One of two posts between which a trolley's mast hinges and against which it stops. Heights are above the rail top, on the post's centre line.

- A leg of 50 x 25 mm tube comes up from below, leaning 35° from upright; the centre lines meet at 252.5.
- Hinge: a sleeve 25 mm round passes through from side to side at 310.
- Stop plate: two M6 screws in the outboard face, at 679 and 713. They pull outboard with 90 N in all, and the hinge pulls back as much.
- Inboard, a brace 40 mm deep comes down at 31° from the top, and a 30 mm rail meets the post at 457.
- Carrying handle on the outer side: two M6 screws from within, at 492.5 and 627.5.
- Top: a 3 mm cap is welded on and shuts the tube against rain.
- Nothing above 780, so that the folded trolley fits its van.
- 12 a year, outdoors.

I continue the leg's own section, 50 x 25 x 3 mm box tube in 6063, so that the two meet without a step. Each is cut at 17.5°, half the lean, which makes both cut faces the same size for welding. The post is 472.5 mm long and ends at 725 mm.

As a check I ignore the brace and the rail: 90 N at 696 mm, held at the hinge, gives 90 x 386 = 35 N m. With the 25 mm hole taken off, that is about 7 MPa. The hole lies on the neutral axis, where it costs least.

The stop's screws go into rivet nuts in two 9 mm holes, since a 3 mm wall is thin for M6 threads. The handle's screws bear inside the outer wall through 6.6 mm holes; 12 mm holes opposite let screw and key in, and are plugged later. A 20 mm hole at 696 mm in the outer side is plugged too. All are drilled in a jig before welding.

The part in build123d (millimetres):

```python
"""Near upright, drawn lying down: x runs up the post from its joint with the leg, 252.5 above the rail top.

+y is outboard, and +z is the outer side, where the handle sits.
"""

import math
from collections import namedtuple
from build123d import *

PY = (0, 1, 0)
PZ = (0, 0, 1)
DOWN = (Align.CENTER, Align.CENTER, Align.MAX)
SIDES = (-1, 1)


def tan(angle):
    return math.tan(math.radians(angle))


CLEAR = {3: 3.4, 4: 4.5, 5: 5.5, 6: 6.6, 8: 9}
RIVET_NUT = {4: (6, 9, 1, 11, 4.5, 4.7), 6: (9, 13, 1.5, 15.5, 6.5, 7.2), 8: (11, 16, 1.5, 20.5, 8, 9)}  # hole, head, its height, length, thread, neck
ACCESS_D = 12
BLANK_D = 20  # a hole that a snap-in plug shuts
GAUGE = 1067
RAIL_HEAD = 65
RAIL_X = (GAUGE + RAIL_HEAD) / 2
TUBE_W, TUBE_WALL, TUBE_R = 25, 3, 1
TOWER = 50
FRAME_Y = 110
TRUSS_Y = FRAME_Y - TUBE_W / 2
TOWER_TOP = 725
MAST_X = -670
LEG_LEAN = 35
BEAM_TOP = 104
TOWER_PLUG_Z = 696
KNEE_Z = BEAM_TOP + (-RAIL_X - MAST_X) / tan(LEG_LEAN)
Tube = namedtuple("Tube", "depth length start end start_bevel end_bevel", defaults=(0, 0, 0, 0))  # mitres in degrees
UPRIGHT = Tube(TOWER, TOWER_TOP - KNEE_Z, -LEG_LEAN / 2)
HANDLE_SPAN = 135
TOWER_HANDLE_Z = 560
HANDLE_FEET = [s * HANDLE_SPAN / 2 for s in SIDES]
PIVOT_Z = 310
SLEEVE_D = 25
STOP_Z = 696
STOP_SCREWS = [(s * TRUSS_Y, t * 17) for s in SIDES for t in SIDES]


def facing(point, out, x_dir=None):
    return Plane(point, x_dir=x_dir, z_dir=out).location


def drill(out, points, d, depth):
    """Holes that enter at points, in a face that looks along out."""
    with Locations(*[facing(p, out) for p in points]):
        Cylinder(d / 2, depth, align=DOWN, mode=Mode.SUBTRACT)


def tube(size):
    """A frame tube along x from 0, its depth along y, with its mitres."""
    with BuildSketch(Plane.YZ.offset(-size.depth)) as section:
        RectangleRounded(size.depth, TUBE_W, TUBE_R)
        Rectangle(size.depth - 2 * TUBE_WALL, TUBE_W - 2 * TUBE_WALL, mode=Mode.SUBTRACT)
    extrude(section.sketch, size.length + 2 * size.depth)
    split(bisect_by=Plane((0, 0, 0), z_dir=(1, -tan(size.start), -tan(size.start_bevel))))
    split(bisect_by=Plane((size.length, 0, 0), z_dir=(-1, tan(size.end), tan(size.end_bevel))))


def handle_holes(out, points, through):
    """A handle's screw bears inside the near wall, and goes in through the far one."""
    drill(out, points, CLEAR[6], TUBE_WALL)
    drill(-Vector(out), [Vector(p) - Vector(out) * through for p in points], ACCESS_D, TUBE_WALL)


side = -1

with BuildPart() as post:
    tube(UPRIGHT)
    handle_holes((0, 0, -side), [(TOWER_HANDLE_Z + u - KNEE_Z, 0, -side * TUBE_W / 2) for u in HANDLE_FEET], TUBE_W)
    drill(PZ, [(PIVOT_Z - KNEE_Z, 0, TUBE_W / 2)], SLEEVE_D, TUBE_W)
    drill(PZ, [(TOWER_PLUG_Z - KNEE_Z, 0, TUBE_W / 2)], BLANK_D, TUBE_WALL)
    drill(PY, [(STOP_Z + z - KNEE_Z, TOWER / 2, 0) for y, z in STOP_SCREWS if y > 0], RIVET_NUT[6][0], TUBE_WALL)

result = post.part
```
